The body of a belt-driven linear axis, bolted to a flat bed. A carriage runs along it on two steel rods. Heights are from the base, y from the middle.

- Length between the end blocks: 350.
- Rods: 6 h6 × 349, at y ±19, height 39.5, supported all along. Rollers press on their outer sides, touching 30° above and below level; the rims reach in to y ±21 between heights 36 and 43, and felt wipers to ±20.9 between 35.7 and 43.3.
- Carriage: a keel 19.8 wide hangs down to height 27; skirts 47 apart reach down to 29; elsewhere nothing on it hangs over the beam lower than 43.8.
- Belt, 15 wide: upper run at 38.0–41.8, lower run at 9.2–13.0, the lower one shut in.
- Each end block: M4 screws at y ±13.5, heights 9 and 37.5, reaching 11 in; 3 mm dowels at y ±13.5, height 25.5, reaching 5 in.
- Bed and switches: drop-in M5 nuts, 20 series slot 6, below and at the sides.
- Loads: 15 kg on the carriage; 840 N of belt pull on an end.
- 1,500 a year, indoors.

Nearly everything asked for runs the full length, so I put it in one extruded section of 6063-T6, black anodised; 1,500 beams use 525 m a year.

Each rod lies in a seat that wraps 200° round it, more than half, so it cannot lift out. The section is extruded with the lip open. The rod goes in from outside and above, and the lip is rolled down on it. The bare part of the rod includes both roller contacts.

The body is 45 wide, 1 mm inside each skirt, and narrows to 41.4 below the rods, which leaves 0.3 to the roller rims and 0.2 to the wipers. The channel is 21 wide with its floor at 26, so the keel has 0.6 at each side and 1 below. The lower belt run has a closed passage from 8.3 to 14.7.

The screw ports are extruded at 3.3 mm, ready to tap M4 13 deep. Only the dowel holes are drilled and reamed, 7 deep. Two nut slots lie underneath and one in each side.

CAD program (FreeCAD, mm):

```python
"""Beam."""

import math

import FreeCAD as App
import Part
from FreeCAD import Vector

SIDES = (-1, 1)
LEAD_IN = 0.4  # chamfer at the mouth of a seat
CORE = {3: 2.5, 4: 3.3, 5: 4.2}  # tap drills
BEAM_L, BEAM_W, BEAM_H, BEAM_R = 350, 45, 43, 0.5
SHOULDER_Z, SHOULDER_R, NECK_W = 31.5, 1.2, 41.4  # the beam narrows under the rods, to clear the rollers
MOUTH_W, MOUTH_Z = 28, 41  # open channel for the upper run of the belt
CHANNEL_W, CHANNEL_Z = 21, 26  # its lower part, in which the carriage's keel runs
RETURN_Z0, RETURN_Z1 = 8.3, 14.7  # closed passage for the lower run
HOLLOW_Z0, HOLLOW_Z1 = 17.2, 23.5
SIDE_HOLLOW_Y, SIDE_HOLLOW_Z, SIDE_HOLLOW_W, SIDE_HOLLOW_H = 18, 26.5, 3.5, 7
TEE_MOUTH, TEE_LIP, TEE_W, TEE_FLANK, TEE_DEPTH = 6.2, 1.8, 11, 3.4, 6.1  # slot 6 of 20-series profiles, for drop-in M5 hammer nuts
SIDE_TEE_Z = 15
FOOT_TEE_Y = 10
FLUTE_R, FLUTE_Z = 0.6, (3, 5.5, 8, 21.5, 24, 26.5, 29)
PORT_Y, WEB_PORT_Z, FOOT_PORT_Z, PORT_DEPTH = 13.5, 37.5, 9, 13  # M4 screw ports, for the end blocks
DOWEL_D = 3
DOWEL_FIT = 0.02
DOWEL_DEPTH = 7
DOWEL_POINT = 0.9
ROD_D, ROD_Y, ROD_Z = 6, 19, 39.5
ROD_PLAY = 0.01
SEAT_FROM, SEAT_WRAP = 102, 200  # degrees round the rod, from the tip of the lip
LIP_R, LIP_OPEN = 0.3, 0.2  # the lip's tip, and how much higher it stands as extruded
SEAT_MOUTH = SEAT_FROM + SEAT_WRAP - 270  # degrees above level at which the rod goes in
AXIS_Z = 25.5


def mirrored(*points):
    return [(side * a, b) for a, b in points for side in SIDES]


PORTS = mirrored((PORT_Y, WEB_PORT_Z), (PORT_Y, FOOT_PORT_Z))
DOWELS = mirrored((PORT_Y, AXIS_Z))


def disc(radius, y, z):
    return Part.Face(Part.Wire(Part.makeCircle(radius, Vector(0, y, z), Vector(1, 0, 0))))


def polygon(corners):
    """A face in the YZ plane, from its corners as (y, z, radius), counterclockwise."""
    points = [Vector(0, y, z) for y, z, r in corners]
    starts, ends, arcs = [], [], []
    for i, (y, z, r) in enumerate(corners):
        p = points[i]
        if r == 0:
            starts.append(p)
            ends.append(p)
            arcs.append(None)
            continue
        back = (points[i - 1] - p).normalize()
        ahead = (points[(i + 1) % len(points)] - p).normalize()
        half = back.getAngle(ahead) / 2
        start = p + back * (r / math.tan(half))
        end = p + ahead * (r / math.tan(half))
        middle = p + (back + ahead).normalize() * (r / math.sin(half) - r)
        starts.append(start)
        ends.append(end)
        arcs.append(Part.Arc(start, middle, end).toShape())
    edges = []
    for i, arc in enumerate(arcs):
        if arc:
            edges.append(arc)
        edges.append(Part.LineSegment(ends[i], starts[(i + 1) % len(starts)]).toShape())
    return Part.Face(Part.Wire(edges))


def rectangle(y, z, width, height, radius):
    """A rectangle about (y, z)."""
    a, b = width / 2, height / 2
    return polygon([(y + i * a, z + j * b, radius) for i, j in ((-1, -1), (1, -1), (1, 1), (-1, 1))])


def seat_opening(rolled, side):
    """The room of the rod at one side, about its axis, with the gap between the lips."""
    r, seat_to = (ROD_D - ROD_PLAY) / 2, SEAT_FROM + SEAT_WRAP
    gap = [(0, 0, 0)]
    for a in (seat_to, SEAT_MOUTH, SEAT_FROM):
        gap.append((side * ROD_D * math.cos(math.radians(a)), ROD_D * math.sin(math.radians(a)), 0))
    opening = [disc(r, 0, 0), polygon(gap[::side])]
    if not rolled:
        way_in = rectangle(side * ROD_D / 2, 0, ROD_D, 2 * r, 0)
        way_in.rotate(Vector(0, 0, 0), Vector(1, 0, 0), side * SEAT_MOUTH)
        opening.append(way_in)
    return opening


def beam_section(rolled=True):
    """With the lips rolled down on the rods, or open, as extruded."""
    tee = [
        (TEE_MOUTH / 2, 0),
        (TEE_MOUTH / 2, TEE_LIP),
        (TEE_W / 2, TEE_LIP),
        (TEE_W / 2, TEE_FLANK),
        (TEE_W / 2 - (TEE_DEPTH - TEE_FLANK), TEE_DEPTH),
    ]
    tee = [(-a, depth) for a, depth in tee] + tee[::-1]

    half = [(FOOT_TEE_Y + a, depth, BEAM_R) for a, depth in tee]
    half.append((BEAM_W / 2, 0, SHOULDER_R))
    half += [(BEAM_W / 2 - depth, SIDE_TEE_Z + a, BEAM_R) for a, depth in tee]
    half += [
        (BEAM_W / 2, SHOULDER_Z, SHOULDER_R),
        (NECK_W / 2, SHOULDER_Z, BEAM_R),
        (NECK_W / 2, ROD_Z, BEAM_R),
        (ROD_Y, ROD_Z, BEAM_R),
    ]
    if rolled:
        half.append((ROD_Y, BEAM_H, BEAM_R))
    else:
        half += [(ROD_Y, BEAM_H + LIP_OPEN, BEAM_R), (ROD_Y - ROD_D / 2, BEAM_H, 0)]
    half += [
        (MOUTH_W / 2, BEAM_H, BEAM_R),
        (MOUTH_W / 2, MOUTH_Z, BEAM_R),
        (CHANNEL_W / 2, MOUTH_Z, BEAM_R),
        (CHANNEL_W / 2, CHANNEL_Z, BEAM_R),
    ]
    outline = polygon(half + [(-y, z, r) for y, z, r in reversed(half)])

    openings = []
    for z0, z1 in ((RETURN_Z0, RETURN_Z1), (HOLLOW_Z0, HOLLOW_Z1)):
        openings.append(rectangle(0, (z0 + z1) / 2, CHANNEL_W, z1 - z0, BEAM_R))
    for y, z in mirrored((SIDE_HOLLOW_Y, SIDE_HOLLOW_Z)):
        openings.append(rectangle(y, z, SIDE_HOLLOW_W, SIDE_HOLLOW_H, BEAM_R))
    for side in SIDES:
        for opening in seat_opening(rolled, side):
            openings.append(opening.translated(Vector(0, side * ROD_Y, ROD_Z)))
    for y, z in mirrored(*[(BEAM_W / 2, z) for z in FLUTE_Z]):
        openings.append(disc(FLUTE_R, y, z))
    for y, z in PORTS:
        openings.append(disc(CORE[4] / 2, y, z))
    return outline.cut(openings).Faces[0]


def is_lip_tip(edge):
    """Whether an edge runs along the beam at the top of a lip."""
    c = edge.CenterOfMass
    return abs(c.x) < 0.01 and abs(c.y) > ROD_Y - 1 and c.z > BEAM_H - 0.01


rolled = True

beam = beam_section(rolled).extrude(Vector(BEAM_L, 0, 0))
beam.translate(Vector(-BEAM_L / 2, 0, 0))
beam = beam.makeFillet(LIP_R, [e for e in beam.Edges if is_lip_tip(e)])

holes = []
for side in SIDES:
    inward = Vector(-side, 0, 0)
    for y, z in PORTS:
        holes.append(Part.makeCylinder(4 / 2, PORT_DEPTH, Vector(side * BEAM_L / 2, y, z), inward))
    for y, z in DOWELS:
        mouth = Vector(side * BEAM_L / 2, y, z)
        sink_r = DOWEL_D / 2 + LEAD_IN
        holes.append(Part.makeCylinder((DOWEL_D + DOWEL_FIT) / 2, DOWEL_DEPTH, mouth, inward))
        holes.append(Part.makeCone(sink_r, 0, sink_r, mouth, inward))
        holes.append(Part.makeCone(DOWEL_D / 2, 0, DOWEL_POINT, mouth + inward * DOWEL_DEPTH, inward))

result = beam.cut(holes).removeSplitter()
Part.show(result)
```
